Turning a key by 90° must shoot two rods, one up and one down, to lock a substation's double gate. This part joins the key's spindle to both rods. The spindle ends in a round tail, 10 mm across and 25 mm long, behind a 16 mm shoulder. The rods are 10 mm round, and their ends are hooked parallel to the spindle. Each rod starts 5 mm short of its keep and must enter it by 30 mm, and the rod guides can be set to suit. The key is turned with up to 5 N m. The lock sits inside the leaf, damp but out of the rain. Yearly need: 160.

Both rods must travel 35 mm in opposite directions from one quarter turn, so a double-ended arm with the spindle in the middle does it. Turning from 45° on one side to 45° on the other moves a pin by 1.41 times its radius. A radius of 25 mm gives 35.4 mm.

The arm is a round-ended strip, 76 x 26 x 5 mm, laser-cut from S235 with no further work. The middle hole is 10.2 mm for the spindle's 10 mm tail, to which it is welded once the rods are in. A laser-cut hole can come out 0.1 mm small, so at 10 mm the arm might not go on; at 10.2 mm at least 0.1 mm of play is left, and the weld bridges the gap. The outer holes are 10.4 mm, loose enough for the hooked ends to turn after painting, with 7.8 mm of steel round them.

Strength is no issue. Half of 5 N m on the section beside the middle hole, about 530 mm³, is 5 MPa. The 5 mm thickness is there for the weld and for the rods to bear on.

CAD program (CadQuery, mm):

```python
"""Lock crank."""

import cadquery as cq

LOCK_R = 25
BOLT_D = 10
SPINDLE_TAIL = (10, 25)
LOCK_CRANK_W = 26
LOCK_CRANK_T = 5

result = (
    cq.Workplane("XZ")
    .slot2D(2 * LOCK_R + LOCK_CRANK_W, LOCK_CRANK_W)
    .extrude(-LOCK_CRANK_T)
    .cut(cq.Workplane("XZ").circle((SPINDLE_TAIL[0] + 0.2) / 2).extrude(-LOCK_CRANK_T))
    .cut(
        cq.Workplane("XZ")
        .pushPoints([(-LOCK_R, 0), (LOCK_R, 0)])
        .circle((BOLT_D + 0.4) / 2)
        .extrude(-LOCK_CRANK_T)
    )
)
```
